This piece closes a finger holder, feeds it air and hangs it from a bracket. Datum: z = 0 at the holder's floor, x = 0 at the bracket's face, x outward.

- Holder pocket: 27 mm wide, ends at x = 31 with 3.5 mm corners, 11 mm deep, open to the bracket. A 9 mm slot in its outer wall, open at the top, clears the air fitting. M3 threads in its floor at x = 19, y = ±10.6.
- Rubber neck below: its outside is held in a window x 4 to 28, 18 mm wide, corner radii 5 and 8.5 mm, from z = -16 to -11.5. Its wall is 2.5 mm and wants a 20% squeeze from inside. The mouth must stay open at -80 kPa. The neck's collar sits in a groove from z = -11.5 to -8.5; from there up to the floor the holder's opening is x 5.9 to 26.1, 14.2 mm wide, corner radii 3.1 and 6.6 mm.
- Bracket: M3 threads at y = ±8.5, z = 17.7; its head overhangs at z = 23, out to x = 13. The 29 mm wide arm above it ends at x = 19 with 12 mm corners; the bracket can be set up to 15 mm further in under the arm.
- Air: M5 port facing outward at z = 5, supplied at up to 120 kPa, which lifts the piece with 31 N.
- Knock: 200 N upward at x = 29.5.
- The holder comes off downward while this piece stays. 500 a year.

Threads for air and a hanging load in one small piece call for metal; I mill it from 6061 and anodise it black.

The spigot is 20 x 14 mm, 2 mm inside the window all round, so the 2.5 mm rubber is squeezed by 0.5 mm however tight the screws are. It runs 16 mm down, to the lower end of the window, and holds the mouth open under vacuum. A tapered lead helps it in.

A 6 mm bore rises through the spigot and meets the M5 port drilled from the outer face.

The lug is 4 mm thick, 29 mm wide and ends at z = 22.7, just under the bracket's head. The knock bends it with 200 N x 27.5 mm = 5.5 N m; through the screw holes that is at most 93 MPa.

The body has 0.1 mm of clearance a side in the pocket. The M3 heads sit in 3.2 mm recesses open to the sides, reached from above while the bracket stands at its outer setting.

The part in FreeCAD (millimetres):

```python
"""Root cover. z = 0 is the face that lies on the shell's floor; the shell is the holder.
SHELL_H, FLOOR_Z and PORT_Z count from the shell's lower end, at z = -16."""

import math
import FreeCAD as App
import Part
from FreeCAD import Vector

MODULE_W = 31
MODULE_H = 49  # top of the bracket to the shell's lower end
EDGE = 0.4  # broken edges
SCREWS = {3: (5.5, 3, 2.5, 0.5, 3.4), 4: (7, 4, 3, 0.7, 4.5), 5: (8.5, 5, 4, 0.8, 5.5), 6: (10, 6, 5, 1, 6.6)}
PITCH = {d: row[3] for d, row in SCREWS.items()}
CLEAR = {d: row[4] for d, row in SCREWS.items()}
NECK_X0, NECK_X1, NECK_W = 4, 28, 18  # outside of the rubber neck
NECK_R_FLAT, NECK_R_BACK = 5, 8.5  # flat toward the bracket and round on the far side, so it fits one way only
NECK_WALL = 2.5
SQUEEZE = 0.5  # the air seal: the spigot presses the neck's wall against the window by 20%, 12 to 28% with tolerances, however the screws sit
SHELL_H = 27
POCKET_X1, POCKET_W, POCKET_R = 31, 27, 3.5  # open toward the bracket, so that the cover carries its lug in full
FLOOR_Z = 16  # the cover stops here, on the floor and its two inserts
PORT_Z = 21
COVER_SCREWS = [(19, -10.6), (19, 10.6)]  # one on each side of the seal, where a driver passes the arm's end
FIT = 0.1  # a side, cover in shell
COVER_H = SHELL_H - FLOOR_Z
SPIGOT_L = FLOOR_Z  # it seals the mouth, keeps it open under vacuum, and locks the collar in its groove
SPIGOT_LEAD, SPIGOT_TAPER = 0.8, 30
AIR_X, AIR_D = (NECK_X0 + NECK_X1) / 2, 6
AIR_DEPTH = SPIGOT_L + PORT_Z - FLOOR_Z + 2.5
PORT_D, PORT_THREAD = 5, 6.5  # M5 air port
COVER_RECESS_W, COVER_RECESS = 6, 3.2  # for the screws' heads, open to the sides
LUG_T, LUG_W, LUG_H = 4, 29, 11.7
LUG_SCREW_Y = 8.5
LUG_SCREW_DROP = 15.3
LUG_HOLES = [(y, MODULE_H - LUG_SCREW_DROP - FLOOR_Z) for y in (-LUG_SCREW_Y, LUG_SCREW_Y)]


def rounded(corners, z=0):
    """A closed wire at height z from the corners (x, y, radius) of a rectangle."""
    points = [Vector(x, y, z) for x, y, _ in corners]
    edges = []
    for i, p in enumerate(points):
        radius = corners[i][2]
        following = (i + 1) % len(points)
        back = (points[i - 1] - p).normalize()
        ahead = (points[following] - p).normalize()
        end = p + ahead * radius
        if radius:
            middle = p + (back + ahead) * (radius * (1 - math.sqrt(0.5)))
            edges.append(Part.Arc(p + back * radius, middle, end).toShape())
        edges.append(Part.LineSegment(end, points[following] - ahead * corners[following][2]).toShape())
    return Part.Wire(edges)


def drilled(d, depth, start, direction):
    """The room of a blind hole from start along direction, with the drill's point."""
    hole = Part.makeCylinder(d / 2, depth, start, direction)
    point = Part.makeCone(d / 2, 0, 0.3 * d, start + direction * depth, direction)
    return hole.fuse(point)


def neck_outline(grow=0):
    """Corners of the rubber neck's outside; a negative grow shrinks them all round for the spigot."""
    x0, x1, y = NECK_X0 - grow, NECK_X1 + grow, NECK_W / 2 + grow
    return [(x0, -y, NECK_R_FLAT + grow), (x1, -y, NECK_R_BACK + grow), (x1, y, NECK_R_BACK + grow), (x0, y, NECK_R_FLAT + grow)]


def spigot_outline(grow=0):
    return neck_outline(SQUEEZE - NECK_WALL + grow)


def cover_outline():
    x1, y, r = POCKET_X1 - FIT, POCKET_W / 2 - FIT, POCKET_R - FIT
    return [(0, -y, 0), (x1, -y, r), (x1, y, r), (0, y, 0)]


cover = Part.Face(rounded(cover_outline())).extrude(Vector(0, 0, COVER_H))
cover = cover.makeChamfer(EDGE, [e for e in cover.Edges if abs(e.CenterOfMass.z) < 1e-4])

# spigot with its tapered lead
lead_z = -SPIGOT_L + SPIGOT_LEAD / math.tan(math.radians(SPIGOT_TAPER))
spigot = Part.Face(rounded(spigot_outline(), lead_z)).extrude(Vector(0, 0, -lead_z))
lead = Part.makeLoft([rounded(spigot_outline(-SPIGOT_LEAD), -SPIGOT_L), rounded(spigot_outline(), lead_z)], True, True)

# lug, clear of the shell's top by FIT
lug = Part.makeBox(LUG_T, LUG_W, LUG_H - FIT, Vector(0, -LUG_W / 2, COVER_H + FIT))
foot_w = POCKET_W - 2 * FIT
foot = Part.makeBox(LUG_T, foot_w, FIT, Vector(0, -foot_w / 2, COVER_H))
cover = cover.multiFuse([spigot, lead, foot, lug]).removeSplitter()

# cover screws and the recesses for their heads
for x, y in COVER_SCREWS:
    hole = Part.makeCylinder(CLEAR[3] / 2, COVER_H + 2, Vector(x, y, -1))
    recess_z = COVER_H - COVER_RECESS
    recess_end = Part.makeCylinder(COVER_RECESS_W / 2, COVER_RECESS, Vector(x, y, recess_z))
    side = math.copysign(MODULE_W / 2, y)
    recess = Part.makeBox(COVER_RECESS_W, abs(side - y), COVER_RECESS, Vector(x - COVER_RECESS_W / 2, min(y, side), recess_z))
    cover = cover.cut(hole).cut(recess_end.fuse(recess))

# lug screws
for y, z in LUG_HOLES:
    cover = cover.cut(Part.makeCylinder(CLEAR[3] / 2, LUG_T + 2, Vector(-1, y, z), Vector(1, 0, 0)))

# air channel and port
cover = cover.cut(drilled(AIR_D, AIR_DEPTH, Vector(AIR_X, 0, -SPIGOT_L), Vector(0, 0, 1)))
port = Vector(POCKET_X1 - FIT, 0, PORT_Z - FLOOR_Z)
cover = cover.cut(Part.makeCylinder(PORT_D / 2, PORT_THREAD, port, Vector(-1, 0, 0)))
cover = cover.cut(drilled(PORT_D - PITCH[PORT_D], POCKET_X1 - FIT - AIR_X, port, Vector(-1, 0, 0)))

result = cover.removeSplitter()
Part.show(result)
```
